Please design the fixed foot of a floor-standing robot arm, 300 a year. Datum: floor z = 0, waist axis at the centre, x forward.

- Floor: four M16 anchors on a 240 mm square.
- Waist reducer: its 150 mm face rests at z = 140, with an 80 mm pilot 5 mm deep and eight M10 threads on a 118 mm circle. Its screws go in from below. Its old grease leaves by a 4.2 mm hole in that face, 69 mm from the axis, at 112.5° from x towards y. Its case turns inside this part, up to 222 mm across.
- Turning ring, 245 mm across, above z = 186. A lip seal 225 × 234 × 6 mm sits under it, in this part.
- Connector plate, 138 mm wide, at x = −183, from z = 10 to 144.
- Bottom cover, 225 mm across and 2 mm thick, on a 1 mm gasket, with six M4 button-head screws on a 214 mm circle. Nothing of it may touch the floor.
- End stop, foot 66 × 20 mm, at x = −136, z = 147. It takes 8.8 kN sideways.

Cables run from the plate to a 39 mm tube on the axis. Allow 2,000 N m of overturning and 1,150 N m of twist. The inside has to stay dry under water jets.

The part stands still, so weight does little harm, and its hollow shape with a deck inside suits a casting. At 300 a year I sand cast it in iron, with a core for the cable room.

The foot is 290 mm square and 18 mm thick, with milled seats at the anchors. Tipping over the foot's edge, two anchors pull at about 265 mm, so each takes 2,000 / (2 × 0.265) = 3.8 kN.

A drum with walls of about 9 mm rises to z = 185. The deck inside is 16 mm thick under the reducer's face, and 12 mm from there to the drum's wall. Spot faces under the deck leave 14 mm beneath the M10 heads, and a 200 mm opening in the foot lets the driver in. The drum's top is bored 234 mm for the seal.

A box at the rear carries the connector plate over a 112 × 104 mm port. Its top is milled at z = 147 for the stop, with two M10 threads and a dowel hole. Two milled edges on the foot serve for alignment.

The model, in FreeCAD:

```python
"""Base."""

import math
import FreeCAD as App
import Part
from FreeCAD import Vector

DRAFT = 1.2
STOCK = 3
LEAD = 0.5
SLOPE = math.tan(math.radians(DRAFT))
PITCH = {3: 0.5, 4: 0.7, 5: 0.8, 6: 1, 8: 1.25, 10: 1.5, 12: 1.5, 16: 1.5, 32: 1.5}  # M12, M16 and M32 are fine threads, which this part does not have
CLEAR = {3: 3.4, 4: 4.5, 5: 5.5, 6: 6.6, 8: 9, 10: 11}
HEAD_ROOM = {3: 6, 4: 8, 5: 9.5, 6: 11, 8: 14, 10: 18}
TIGHT = 0.02
SMALL_PLUG, GREASE_WAY = 6, 4.2  # grease goes in on a reducer's motor side, and out through its carrier
MARK_D, MARK_DEPTH = 4.2, 3  # the drilled marks that line up at an axis's zero
WAIST_GEAR = {"carrier_pcd": 118, "carrier_screw": 10, "pilot": 80}  # cycloidal reducer, hollow, 36 to 1, 490 N m
CARRIER_SCREWS = 8
WAIST_DRAIN = (69, 112.5)
FOOT, FOOT_T, FOOT_R, ANCHORS, ANCHOR_HOLE = 290, 18, 23, 240, 17.5  # ISO 273 holes for M16, on a 240 square
SEAT_Z, SEAT_FROM, SEAT_R = 15, 98, 10  # the milled corner seats
DATUM_L, DATUM_H, DATUM_AT = 100, 10, 144  # two milled datum edges
DRUM_R, BASE_H, DRUM_WALL = 123, 185, 9
BOX_X, BOX_W, BOX_H = -183, 144, 149
PAD_Y, PAD_W, PAD_H = 133, 90, 87
DECK_Z, DECK_UNDER, DECK_SEAT, DECK_R, DECK_CORED = 140, 124, 126, 76, 40
MOUTH_R = 100
COVER_R = 114
COVER_RECESS = 6
PORT_W, PORT_Z = 112, (24, 128)  # opening behind the connector plate
BASE_EARTH_AT = (-63, 26)
RIM_SEAL = (225, 234, 6)  # its lip runs under the waist ring
STOP_X = -136
STOP_Z = 147
STOP_SCREWS = 44
STOP_DOWEL = (12, 20, 8)
STOP_SEAT = (22, 84, 8)
WAIST_DRAIN_Z, BASE_MARK_Z = 130, 181.5
RING_Z = 186
RING_MARK = (-88, 190)

X, Y, Z = Vector(1, 0, 0), Vector(0, 1, 0), Vector(0, 0, 1)


def facing(turn):
    return lambda x=0, y=0, z=0: App.Placement(Vector(x, y, z), turn)


up, down = facing(App.Rotation()), facing(App.Rotation(X, 180))
near = facing(App.Rotation(X, 90))
ahead = facing(App.Rotation(Y, 90) * App.Rotation(Z, 90))
back = facing(App.Rotation(Y, -90) * App.Rotation(Z, -90))


def around(angle):
    return App.Placement(Vector(), App.Rotation(Z, angle))


def polar(r, angle):
    return r * math.cos(math.radians(angle)), r * math.sin(math.radians(angle))


def spread(place, points):
    return [place * up(*p) for p in points]


def circle(place, pcd, count, start=0):
    return spread(place, [polar(pcd / 2, start + 360 * k / count) for k in range(count)])


def corners(place, width, height):
    return spread(place, [(x * width / 2, y * height / 2) for x, y in ((1, 1), (-1, 1), (-1, -1), (1, -1))])


def radial(r, angle, z):
    return around(angle) * ahead(r, 0, z)


def raised(places, by):
    return [p * up(0, 0, by) for p in places]


BASE_COVER_HOLES = circle(down(z=COVER_RECESS), MOUTH_R + COVER_R, 6)
PANEL_POINTS = [(y, z) for y in (-63, 63) for z in (17, 77, 137)]
STOP = up(STOP_X, 0, STOP_Z)
WAIST_DRAIN_AT, BASE_MARK = radial(DRUM_R + 0.5, WAIST_DRAIN[1], WAIST_DRAIN_Z), radial(DRUM_R, RING_MARK[0], BASE_MARK_Z)


def outline(points, z=0):
    """A flat face; a third number rounds that corner."""
    spots = [Vector(p[0], p[1], z) for p in points]
    bends = []
    for i, p in enumerate(points):
        corner = spots[i]
        if len(p) == 2:
            bends.append((corner, None, corner))
            continue
        r = p[2]
        before = (spots[i - 1] - corner).normalize()
        after = (spots[(i + 1) % len(spots)] - corner).normalize()
        half = before.getAngle(after) / 2
        reach = r / math.tan(half)
        middle = corner + (before + after).normalize() * (r / math.sin(half) - r)
        bends.append((corner + before * reach, middle, corner + after * reach))
    edges = []
    for i, (start, middle, end) in enumerate(bends):
        if middle is not None:
            edges.append(Part.Arc(start, middle, end).toShape())
        edges.append(Part.LineSegment(end, bends[(i + 1) % len(bends)][0]).toShape())
    return Part.Face(Part.Wire(edges))


def rounded_box(x0, x1, y0, y1, r, z=0):
    return outline([(x0, y0, r), (x1, y0, r), (x1, y1, r), (x0, y1, r)], z)


def prism(face, place, height):
    return face.extrude(Vector(0, 0, height)).transformed(place.toMatrix())


def drafted_box(x0, x1, y0, y1, r, z, height):
    """A rounded block that narrows upward by the draft."""
    inset = height * SLOPE
    bottom = rounded_box(x0, x1, y0, y1, r, z)
    top = rounded_box(x0 + inset, x1 - inset, y0 + inset, y1 - inset, r - inset, z + height)
    return Part.makeLoft([bottom.OuterWire, top.OuterWire], True, True)


def round_top(shape, z, r):
    return shape.makeFillet(r, [e for e in shape.Edges if e.CenterOfMass.z > z - 0.01])


def turned(points):
    """A full turn about Z, with its seam on the connector side."""
    face = outline(points).transformed(near().toMatrix())
    return face.revolve(Vector(), Z, 360).transformed(around(180).toMatrix())


def bore(places, d, depth, above=0.0, lead=0.0):
    tools = [Part.makeCylinder(d / 2, depth + above).transformed(p.toMatrix()) for p in raised(places, -depth)]
    if lead:
        tools += [Part.makeCone(d / 2, d / 2 + lead, lead).transformed(p.toMatrix()) for p in raised(places, -lead)]
    return tools


def tapped(places, d, depth, above=0.0, core=0.0):
    """A thread; its core hole runs three pitches further, or as deep as given."""
    return bore(places, d, depth, above) + bore(places, round(d - PITCH[d] + 0.01, 1), core or depth + 3 * PITCH[d])


def counterbored(places, d, grip, above):
    """Room for a screw whose head bears on the place."""
    return bore(places, CLEAR[d], grip) + bore(places, HEAD_ROOM[d], 0, above)


def mark(place):
    return bore([place], MARK_D, MARK_DEPTH, above=1.5)


def base_casting():
    """The base's outside as cast; it is drawn upward from under the foot."""
    foot_r, top = DRUM_R + (BASE_H - FOOT_T) * SLOPE, BASE_H + STOCK
    pocket_r, floor = DRUM_R - DRUM_WALL, DECK_Z - 4
    foot = drafted_box(-FOOT / 2, FOOT / 2, -FOOT / 2, FOOT / 2, FOOT_R, -STOCK, FOOT_T + STOCK)
    foot = round_top(foot, FOOT_T, 2)
    box = drafted_box(BOX_X - 5, -60, -BOX_W / 2 - 1, BOX_W / 2 + 1, 8, -STOCK, BOX_H + STOCK)
    box = round_top(box, BOX_H, 4)
    pad = drafted_box(-PAD_W / 2, PAD_W / 2, 90, PAD_Y + 1, 4, 10, PAD_H - 10)  # for the rating plate
    drum = turned([(0, 10), (foot_r + 8, 10), (foot_r + 8, FOOT_T - 0.2), (foot_r, FOOT_T + 0.2, 6), (DRUM_R, top), (0, top)])
    pocket = turned([(0, DECK_Z + STOCK), (DECK_R, DECK_Z + STOCK), (DECK_R + 3, floor, 3), (pocket_r - 1.5, floor, 4), (pocket_r, top), (0, top)])
    return foot.fuse(box).fuse(pad).fuse(drum).removeSplitter().cut(pocket)


def base_room():
    """What the core leaves hollow."""
    wall_r, cored = DRUM_R - DRUM_WALL + 2, DECK_CORED / 2
    section = [(0, -STOCK), (MOUTH_R, -STOCK), (MOUTH_R, FOOT_T), (wall_r + 1, FOOT_T, 5), (wall_r - 1, DECK_UNDER, 6), (cored, DECK_UNDER),
               (cored, DECK_Z + STOCK), (0, DECK_Z + STOCK)]
    room = turned(section)
    port = prism(rounded_box(-PORT_W / 2, PORT_W / 2, *PORT_Z, 8), ahead(BOX_X - 5), 25)
    hollow = prism(rounded_box(-BOX_W / 2 + DRUM_WALL + 1, BOX_W / 2 - DRUM_WALL - 1, FOOT_T + 2, DECK_UNDER - 2, 6), ahead(BOX_X + 14), 100)
    return room.fuse(hollow).fuse(port).removeSplitter()


base = base_casting().cut(base_room())
base = base.common(Part.makeBox(400, 400, BASE_H, Vector(BOX_X, -200, 0))).removeSplitter()

cuts = []
for turn in (0, 90, 180, 270):
    cuts.append(prism(rounded_box(SEAT_FROM, FOOT, SEAT_FROM, FOOT, SEAT_R), around(turn) * up(z=SEAT_Z), STOCK + 1))
for turn in (0, -90):
    cuts.append(prism(rounded_box(DATUM_AT, FOOT, -DATUM_L / 2, DATUM_L / 2, 8), around(turn), DATUM_H))
cuts += bore(corners(up(z=SEAT_Z), ANCHORS, ANCHORS), ANCHOR_HOLE, SEAT_Z)
cuts += bore([up(z=DECK_Z)], 2 * DECK_R + 8, 0, above=STOCK)
cuts += bore([up(z=DECK_Z)], WAIST_GEAR["pilot"], DECK_Z - DECK_UNDER, lead=LEAD)
cuts += counterbored(circle(down(z=DECK_SEAT), WAIST_GEAR["carrier_pcd"], CARRIER_SCREWS), WAIST_GEAR["carrier_screw"], DECK_Z - DECK_SEAT, STOCK)
cuts += bore([down(*BASE_EARTH_AT, DECK_SEAT)], 24, 0, above=STOCK)
cuts += tapped([down(*BASE_EARTH_AT, DECK_SEAT)], 5, 8.5)
cuts += bore([up(z=BASE_H)], RIM_SEAL[1], RIM_SEAL[2] - RING_Z + BASE_H, lead=LEAD)
cuts += bore([down()], 2 * COVER_R, COVER_RECESS)
cuts += tapped(BASE_COVER_HOLES, 4, 8.5)
cuts += tapped(spread(back(BOX_X), PANEL_POINTS), 4, 9)
(width, length, corner), (d, pin, in_foot) = STOP_SEAT, STOP_DOWEL
cuts.append(prism(rounded_box(-width / 2, width / 2, -length / 2, length / 2, corner), STOP, STOCK))
cuts += tapped(circle(STOP, STOP_SCREWS, 2, 90), 10, 17)
cuts += bore([STOP], d - TIGHT, pin - in_foot + 1)
cuts += bore([up(*polar(*WAIST_DRAIN), DECK_Z)], GREASE_WAY, DECK_Z - WAIST_DRAIN_Z)
cuts += tapped([WAIST_DRAIN_AT], SMALL_PLUG, 8, above=2, core=DRUM_R - WAIST_DRAIN[0] + 7)
cuts += mark(BASE_MARK)
for tool in cuts:
    base = base.cut(tool)

result = base.removeSplitter()
Part.show(result)
```
